- One of two wheels on a common axle that carry a 137 g classroom robot over level indoor floors.
- At rest the axle must stand 45 mm above the floor, because fixed legs on the body are cut for that height.
- As it rolls, the axle should rise and fall by 3 to 5 mm, with nothing else moving.
- Both wheels must keep in step without being set.
- Neighbour: a rectangular tip on the axle's centre line, 6.5 × 4 mm and 4.5 mm long, and turned the same way at both ends of the axle. It starts at a shoulder 8 mm high and 6.5 mm wide, which the wheel seats on.
- Loads: 78 N mm of drive torque if the other wheel lifts, and 10 N down through the axle when someone presses the robot's switch.
- Mass: 10 g at most.
- 500 a year.

The rise and fall can come from the rim itself. An oval with half axes of 49 and 45 mm comes to rest on its flat side, with the axle at 45 mm, and lifts it by 4 mm twice a turn.

The wheel is laser-cut from 3 mm MDF, so rim, windows and slot come from one set-up and stay concentric. A solid disc would weigh about 16 g. Four 32.5 mm windows bring it to 8 g and leave a 4.9 mm rim and 3.6 mm spokes. At rest a spoke stands right over the floor contact and carries 10 N at about 1 MPa.

The slot is 6.55 × 3.9 mm: 0.1 mm tight on the tip's broad sides, which carry the torque, and slightly open at the narrow ones for glue. It fits only in two positions half a turn apart. The oval looks the same in both, so the pair stays in step.

The part in build123d (millimetres):

```python
"""Wheel."""

import math
from build123d import *

T = 3
WHEEL_A, WHEEL_B = 49, 45  # half its length and height
WINDOW_D, WINDOW_PCD, WINDOWS = 32.5, 51, 4
TIP_GRIP, TIP_PLAY = 0.1, 0.05  # the slot is tight on the broad sides of the coupler's tip, and takes glue at the narrow ones
COUPLER_T = 6.5
TIP_H = 4


def oval_radii(a, b):
    """The radii of the ends and of the flanks of a four-centre oval with half axes a and b."""
    spread = (a - b) * math.hypot(a, b)
    return (a * a + b * b - spread) / (2 * a), (a * a + b * b + spread) / (2 * b)


def oval(a, b):
    end_r, side_r = oval_radii(a, b)
    joint = Vector(a - end_r, 0) + Vector(a - end_r, side_r - b).normalized() * end_r
    x, y = joint.X, joint.Y
    with BuildSketch(mode=Mode.PRIVATE) as outline:
        with BuildLine():
            for side in (1, -1):
                ThreePointArc((side * x, -y), (side * a, 0), (side * x, y))
                ThreePointArc((-x, side * y), (0, side * b), (x, side * y))
        make_face()
    return outline.sketch


with BuildPart() as wheel:
    with BuildSketch():
        add(oval(WHEEL_A, WHEEL_B))
        with PolarLocations(WINDOW_PCD / 2, WINDOWS, start_angle=45):
            Circle(WINDOW_D / 2, mode=Mode.SUBTRACT)
        Rectangle(COUPLER_T + TIP_PLAY, TIP_H - TIP_GRIP, mode=Mode.SUBTRACT)
    extrude(amount=T)

result = wheel.part
```
